- Covers the hand opening behind two small motors in a welding robot's wrist. A fitter opens it to reach the encoder plugs and spare cable loops.
- Opening: 108 x 47 mm with R10 corners; its centre is the datum.
- Milled pad round it: 128 x 73 mm.
- Six M4 threads in the pad, at 0 and ±50 mm along and ±28.5 mm across.
- A rubber gasket lies between, 1 mm free and 0.8 mm squeezed.
- It sits far out on the arm, close to the arc: spatter, dust, IP54, low mass.
- No load but the gasket's pressure.
- Quantity: 400 a year.

With a flat pad and no load, a plain plate is enough. I make it 126 x 71 mm with R7 corners, 1 mm inside the pad all round, or slightly less after the pad's draft, so that its edge never overhangs the casting. It overlaps the opening by 9 mm at the ends and 12 mm along the sides.

The screws are 50 mm apart along the plate and 57 mm across its ends. Over so short a span, 2 mm of aluminium presses the rubber well enough, and the hatch weighs about 126 × 71 × 2 × 0.00268 = 48 g. Thin plastic would be lighter, but spatter would burn into it.

The six 4.5 mm holes are plain, and the pattern is symmetrical, so the hatch fits either way round. Laser cutting gives the whole shape. Tumbling takes the burr off an edge that is handled at every service, and paint finishes it.

The model, in CadQuery:

```python
"""Wrist hatch. The opening's centre lies at x = -328, y = 90.5; z = 0 is the outer face, and z = 2 lies on the gasket."""

import cadquery as cq

CLEARANCE = {3: 3.4, 4: 4.5, 5: 5.5, 6: 6.6, 8: 9, 10: 11, 12: 13.5, 16: 18}


def grid(us, vs):
    return [(u, v) for u in us for v in vs]


HATCH_RIM = (-391, -265, 55, 126, 7)
HATCH_THICKNESS = 2
HATCH_SCREWS = grid((-378, -328, -278), (62, 119))

u0, u1, v0, v1, radius = HATCH_RIM

result = (
    cq.Workplane("XY")
    .moveTo((u0 + u1) / 2, (v0 + v1) / 2)
    .rect(u1 - u0, v1 - v0)
    .extrude(HATCH_THICKNESS)
    .edges("|Z")
    .fillet(radius)
    .faces(">Z")
    .workplane(origin=(0, 0, 0))
    .pushPoints(HATCH_SCREWS)
    .hole(CLEARANCE[4])
)
```
